A battery is lifted out through an opening in a boat's deck. Design the cover, which must lie flush so that neither feet nor ropes catch on it. Four a year.

Measure x inboard from the hull's centreline, and y along the hull from the opening's middle, in mm:

- The deck is 5 thick. Its cut-out runs from x 2 to 88.5 and is 179 long, with corners of 6.5 radius.
- A ledge under the deck carries a soft gasket round a clear opening from x 12 to 74, 158 long.
- A rail lies on the deck and covers everything from x 0 to 10. It stays in place when the hatch is opened.
- The ledge has M3 threads at x 81, y ±27.5 and ±82.5, with spacers that stop the cover 3 above the ledge.
- A hand may press on the middle with 100 N.
- Sea water over the deck; tropical sun.

Spacers of 3 mm under a 5 mm deck leave exactly 2 mm for a flush cover. At that thickness metal is the safe choice: I use aluminium 5052-H32, which stands up to sea water, laser-cut and painted.

A strip 62 mm wide across the 62 mm opening, pressed with 100 N, bends by 100 × 62 / 4 = 1,550 N mm. Over 41 mm³ that is 38 MPa, far below yield.

The plate is 85.5 × 178 mm, with a 0.5 mm seam to the deck all round. Its outboard edge reaches 7.5 mm under the rail, which holds that side down. So only the inboard edge needs screws: four M3, 55 mm apart, through plain 3.4 mm holes, so their low heads are all that stands above the deck. To open the hatch, one tilts it and draws it out from under the rail.

It is a flat plate with 6 mm corners, and needs no hinge that could seize with salt.

The part in build123d (millimetres):

```python
"""Hatch."""

from build123d import *

thin_plate = 2
m3 = 3.4
hatch_length = 178
hatch_xs = (2.5, 88)
hatch_corner = 6
hatch_screws = [(81, (k - 1.5) * 55) for k in range(4)]


def holes(d, places):
    """Round holes in the sketch in hand."""
    with Locations(*places):
        Circle(d / 2, mode=Mode.SUBTRACT)


def outline(points, plane=Plane.XY, corner=0):
    with BuildSketch(plane) as s:
        Polygon(*points, align=None)
        if corner:
            fillet(s.vertices(), corner)
    return s.sketch


def rectangle(x0, x1, y0, y1):
    return [(x0, y0), (x1, y0), (x1, y1), (x0, y1)]


def hatch_plan(grow=0):
    return outline(rectangle(hatch_xs[0] - grow, hatch_xs[1] + grow, -hatch_length / 2 - grow, hatch_length / 2 + grow), corner=hatch_corner + grow)


plan = hatch_plan()
with BuildPart() as p:
    with BuildSketch():
        add(plan)
        holes(m3, hatch_screws)
    extrude(amount=thin_plate)

result = p.part
```
